A drone's motor and speed controller hang under a metal carrier and need a light cover. Datum: where the rotor axis crosses the arm's axis; x outward, z up, in mm.

- Carrier: plate from z 6.5 to 9.5, 21.8 in radius round the rotor axis, narrowing to 17.2 wide at x -59 and ending at x -69. Its tube block, 17.2 wide, reaches down to z -8.6 between x -69 and -45.5.
- Fixing points: an 8 mm wide lug with M2.5 threads at x -51, z -13.5, and screw holes from above at (-20.5, ±14.5) for 2.2 mm tapping screws.
- Motor: turning bell 40 across, down to z -19; shaft end at z -21.5.
- Speed controller: board 20 x 22, centred at x -32, underside at z 2.5, with parts 14 wide below it, down to z 0.5. It must be held up against its thermal pad.
- Air must get in, and rain must get out. In use the arm rises outward at 5 degrees, so the tube end of the cover's floor lies lowest.
- 400 a year, outdoors.

The cover also has to clamp the controller, which means shelves inside a closed, rounded shape. Printing makes that without a tool, and ASA stands sun and rain.

The outline is a teardrop, 23.5 mm in radius round the motor and 10 mm at the tube end, with a 1.4 mm wall that clears the bell. It narrows toward a floor at z -35.

Two shelves reach 2.5 mm under opposite edges of the board and leave 17 mm between them for the parts below. A low fence keeps the board in place. Closing the pod presses the controller onto its pad, so it needs no screws of its own. The shelves slope underneath and grow out of the wall.

Two screws enter the carrier's lug from the sides, and two come from above into 5.4 mm bosses with 1.7 mm pilot holes. Each side has a 12 x 3 mm air slot, with the wall doubled round it. Four more slots in the floor, under the motor, let out most of the rain, but alone they leave a puddle about 3 mm deep at the tube end (36 mm x tan 5°), since the arm rises. So the floor has a 5 mm drain there, at x -38, y 0, which leaves about 0.6 mm of water (6.4 mm x tan 5°). It stays 1.5 mm inside the floor's edge, so that its rim prints whole. The pod is printed on its floor, open side up, with breakaway support under the tube end, where the wall leaves the bed at only about 18 degrees, and under the bosses of the four screws.

The model, in CadQuery:

```python
"""Pod."""

import math
import cadquery as cq

CLEAR_M25 = 2.9
POD_WALL, POD_FLOOR, POD_RIM, POD_EDGE, POD_PLAY = 1.4, 2.4, 9, 0.8, 0.3
POD_ROWS = [  # z, then the centre and radius of the narrow end, and the radius round the shaft
    (POD_RIM, -59, 10, 23.5), (0, -59, 10, 23.3), (-9, -58.5, 10.2, 23), (-18, -55, 10.8, 22.4),
    (-26, -48.5, 11.3, 20.8), (-31.5, -42, 10.8, 18.8), (-35, -34, 8, 15.5)]
POD_SCREW_AT, POD_SEAT_Y = (-51, -13.5), 6.5
BOSSES = [(-20.5, -14.5), (-20.5, 14.5)]
BOSS_D = 5.4
BOSS_H = 7.5
BOSS_PILOT = 1.7
VENT_AT, VENT_L, VENT_W = (-31, -14.5), 12, 3
VENT_RIM = 6  # the wall is doubled so far round each vent and up to the shelves
DRAIN_X, DRAIN_D = -38, 5  # at the tube end, where the floor lies lowest in use
CARRIER_UNDER = 6.5
CARRIER_NECK = -59
BLOCK_W = 17.2
BLOCK_TO = -45.5
LUG_W = 8
ESC_X = -32
ESC_L = 20
ESC_W = 22
ESC_H = 5
ESC_BOARD = 3
PAD_FITTED = 1
CRADLE_W, CRADLE_T, CRADLE_PLAY = 2.5, 1.3, 0.3  # shelves in the pod that press the controller onto its pad
BOARD_T = 1.6
CLEAR = 200  # reach of a cut that goes right through


def turned(point, angle):
    c, s = math.cos(math.radians(angle)), math.sin(math.radians(angle))
    return point[0] * c - point[1] * s, point[0] * s + point[1] * c


def shifted(points, x):
    return [(x + px, py) for px, py in points]


def slab(x, y, z):
    """A box between two values on each axis."""
    return (
        cq.Workplane("XY")
        .box(abs(x[1] - x[0]), abs(y[1] - y[0]), abs(z[1] - z[0]))
        .translate((sum(x) / 2, sum(y) / 2, sum(z) / 2))
    )


def both(half):
    return -half, half


def teardrop(z, x, small, large):
    lean = math.degrees(math.asin((large - small) / -x))
    a, b = turned((0, large), lean), shifted([turned((0, small), lean)], x)[0]
    return (
        cq.Workplane("XY", origin=(0, 0, z))
        .moveTo(a[0], -a[1])
        .threePointArc((large, 0), a)
        .lineTo(*b)
        .threePointArc((x - small, 0), (b[0], -b[1]))
        .close()
    )


def pod_body(wall):
    lifts, extra = (0, 0, 0.1, 0.3, 0.45, 0.7, 1), (1, 1, 1, 1, 0.95, 0.8, 0.6)  # the wall follows the turn into the floor
    rows = [
        teardrop(z + wall * lift, x, small - wall * k, large - wall * k).val()
        for (z, x, small, large), lift, k in zip(POD_ROWS, lifts, extra)
    ]
    return cq.Workplane(obj=cq.Solid.makeLoft(rows))


ESC_TOP = CARRIER_UNDER - PAD_FITTED


def cradle():
    """Two shelves under the edges of the speed controller's board, with a fence round them and a slope below."""
    edge, seat, wall = ESC_W / 2 - CRADLE_W, ESC_TOP - ESC_BOARD, POD_ROWS[0][3]
    fence = seat + BOARD_T + 0.6
    shelves = (
        cq.Workplane("YZ", origin=(ESC_X, 0, 0))
        .polyline([(edge, fence), (edge, seat - CRADLE_T), (wall, seat - CRADLE_T + edge - wall), (wall, fence)])
        .close()
        .extrude(ESC_L / 2 + CRADLE_PLAY + CRADLE_T, both=True)
        .mirror("XZ", union=True)
    )
    board = (
        cq.Workplane("XY")
        .box(ESC_L + 2 * CRADLE_PLAY, ESC_W + 2 * CRADLE_PLAY, ESC_H, centered=(True, True, False))
        .translate((ESC_X, 0, seat))
    )
    return shelves.cut(board)


_, end, small, large = POD_ROWS[0]
x, z = POD_SCREW_AT

vent_walls = (
    cq.Workplane("XY")
    .box(VENT_L + 2 * VENT_RIM, 2 * large, POD_RIM - VENT_AT[1], centered=(True, True, False))
    .edges("|Y")
    .fillet(3)
    .translate((VENT_AT[0], 0, VENT_AT[1] - VENT_W / 2 - VENT_RIM))
)
screw_boss = cq.Workplane("XZ", origin=(x, 0, z)).circle(4).extrude(2 * small, both=True)
bosses = (
    cq.Workplane("XY", origin=(0, 0, CARRIER_UNDER))
    .pushPoints([(bx, by + math.copysign(2, by)) for bx, by in BOSSES])
    .slot2D(4 + BOSS_D, BOSS_D, 90)
    .extrude(-BOSS_H)
)
inside = (
    vent_walls
    .cut(pod_body(2 * POD_WALL))
    .union(teardrop(CARRIER_UNDER, end, small - 0.7, large - 0.7).extrude(-2))  # ledge under the carrier
    .cut(teardrop(CARRIER_UNDER, end, small - 2.4, large - 2.4).extrude(-2))
    .union(screw_boss)
    .cut(slab(both(CLEAR), both(LUG_W / 2 + 0.1), (z - 5, z + 5)))
    .union(bosses)
    .union(cradle())
    .union(slab(both(CLEAR), both(CLEAR), (-CLEAR, POD_ROWS[-1][0] + POD_FLOOR)))
    .intersect(pod_body(POD_WALL / 3))
)

pilots = (
    cq.Workplane("XY", origin=(0, 0, CARRIER_UNDER))
    .pushPoints(BOSSES)
    .circle(BOSS_PILOT / 2)
    .extrude(-(BOSS_H + 0.5))
)
screw_seat = cq.Workplane("XZ", origin=(x, -POD_SEAT_Y, z))
screws = (
    screw_seat.circle(2.6).extrude(small)
    .union(cq.Workplane(screw_seat.plane).circle(CLEAR_M25 / 2).extrude(small / 2, both=True))
    .mirror("XZ", union=True)
)
side_vents = (
    cq.Workplane("XZ")
    .pushPoints([VENT_AT])
    .slot2D(VENT_L, VENT_W)
    .extrude(CLEAR, both=True)
)
drains = (  # vents that drain
    cq.Workplane("XY", origin=(0, 0, POD_ROWS[-2][0]))
    .rarray(6, 1, 4, 1)
    .slot2D(VENT_L, VENT_W, 90)
    .pushPoints([(DRAIN_X, 0)])
    .circle(DRAIN_D / 2)
    .extrude(-CLEAR)
)
pod = (
    pod_body(0)
    .faces(">Z")
    .edges()
    .fillet(POD_EDGE)
    .cut(pod_body(POD_WALL))
    .union(inside)
    .cut(slab((-CLEAR, CARRIER_NECK + 1), both(CLEAR), (-BLOCK_W / 2 - POD_PLAY, CLEAR)))
    .cut(slab((-CLEAR, BLOCK_TO), both(BLOCK_W / 2 + POD_PLAY), (-BLOCK_W / 2 - POD_PLAY, CLEAR)))
    .cut(pilots)
    .cut(screws)
    .cut(side_vents)
    .cut(drains)
)

result = pod
```
